At the end of each arm of a toy quadcopter, a pair of small gears runs in an open pod. We need a cover that keeps fingers out and lets air through to the motor.

Datum: rotor axis at the body's seam, z outward through the opening.

- Opening: a teardrop, radius 11.6 mm about the axis, drawn out to a radius of 4.9 mm centred 10.8 mm inboard.
- Retention: the cover goes in from inside. At -90, 0 and 90 degrees from the arm's outward line the body has stops facing inward at z = 4.9. The motor's holder comes up behind them to z = 4.0.
- Gears: the wheel is 17.3 mm across, and its shaft ends at z = 10. The pinion, 9.7 mm inboard, ends at z = 10.5.
- No opening may pass a 3 mm rod.
- Used indoors and out. 240,000 a year.

The body and the motor's holder already leave a 0.9 mm gap at three places, so the cap needs no screw. Its skirt runs down as three legs, each with a tab 0.9 mm thick and 3 mm wide that fills that gap. Once the holder is in, the cap is trapped.

I mould it in ABS, 0.95 mm thick. The teardrop is 0.1 to 0.2 mm smaller all round than the opening. The face stands at z = 12.6, so its underside clears the pinion by 1.15 mm.

For air there are two rings of four slots, 2.6 and 2.2 mm wide, which a 3 mm rod cannot enter. Together they open about 147 mm². Bars 1.6 mm wide carry the solid centre, which covers the end of the shaft.

The skirt is drafted by 0.6 degrees, and the tabs stand outward under open sky, so a mould without side cores can form them.

The model, in build123d:

```python
"""Grille cap."""

import math
from functools import cache
from build123d import *

WALL = 0.9
FITTING_WALL = 0.95  # face and skirt of the cap
DRAFT = 0.6
CAP_R = 11.5
CAP_TIP_X = -10.8
CAP_TIP_R = 4.8
CAP_TOP = 12.6
CAP_SLOTS, CAP_BAR = [(2.5, 5.1), (7.3, 9.5)], 1.6
CAP_SKIRT, TAB_BOTTOM, TAB_TOP, TAB_W, TAB_OUT = 7.2, 4, 4.9, 3, 0.9
TAB_ANGLES = (-90, 0, 90)


def polar(r, angle, x=0):
    return (x + r * math.cos(math.radians(angle)), r * math.sin(math.radians(angle)))


def drafted(outline, root, tip):
    """The outline at the height root, narrowing by the draft toward tip."""
    with BuildPart() as prism:
        extrude(outline, amount=abs(tip - root), taper=DRAFT)
    return (prism.part if tip > root else prism.part.mirror(Plane.XY)).moved(Location((0, 0, root)))


def brick(x0, x1, y0, y1, z0, z1):
    return Solid.make_box(abs(x1 - x0), abs(y1 - y0), abs(z1 - z0), Plane((min(x0, x1), min(y0, y1), min(z0, z1))))


def teardrop(r, tip_x, tip_r):
    """A circle about the origin, drawn out to a second one at tip_x."""
    angle = math.degrees(math.acos((r - tip_r) / tip_x))
    with BuildSketch() as outline:
        with BuildLine():
            ThreePointArc(polar(r, -angle), (r, 0), polar(r, angle))
            Line(polar(r, angle), polar(tip_r, angle, tip_x))
            ThreePointArc(polar(tip_r, angle, tip_x), (tip_x - tip_r, 0), polar(tip_r, -angle, tip_x))
            Line(polar(tip_r, -angle, tip_x), polar(r, -angle))
        make_face()
    return outline.sketch


def cap_outline(grow=0):
    return teardrop(CAP_R + grow, CAP_TIP_X, CAP_TIP_R + grow)


@cache
def make_grille_cap():
    with BuildPart() as cap:
        add(drafted(cap_outline(), TAB_BOTTOM, CAP_TOP))
        fillet(cap.faces().sort_by(Axis.Z)[-1].edges(), 0.5)
        add(drafted(cap_outline(-FITTING_WALL), TAB_BOTTOM, CAP_TOP - FITTING_WALL), mode=Mode.SUBTRACT)
        # the skirt runs on as three legs with tabs
        with BuildSketch(Plane.XY.offset(TAB_BOTTOM)):
            Circle(2 * CAP_R)
            with Locations(*(Rot(0, 0, a) * Pos(CAP_R, 0) for a in TAB_ANGLES)):
                Rectangle(4 * WALL, TAB_W, mode=Mode.SUBTRACT)
        extrude(amount=CAP_SKIRT - TAB_BOTTOM, mode=Mode.SUBTRACT)
        add([brick(CAP_R - WALL / 2, CAP_R + TAB_OUT, -TAB_W / 2, TAB_W / 2, TAB_BOTTOM, TAB_TOP).rotate(Axis.Z, a) for a in TAB_ANGLES])
        with BuildSketch(Plane.XY.offset(CAP_TOP)):
            for inner, outer in reversed(CAP_SLOTS):
                Circle(outer)
                Circle(inner, mode=Mode.SUBTRACT)
            for angle in (0, 90):
                Rectangle(2 * CAP_R, CAP_BAR, rotation=angle, mode=Mode.SUBTRACT)
        extrude(amount=-2 * WALL, mode=Mode.SUBTRACT)
    return cap.part


result = make_grille_cap()
```
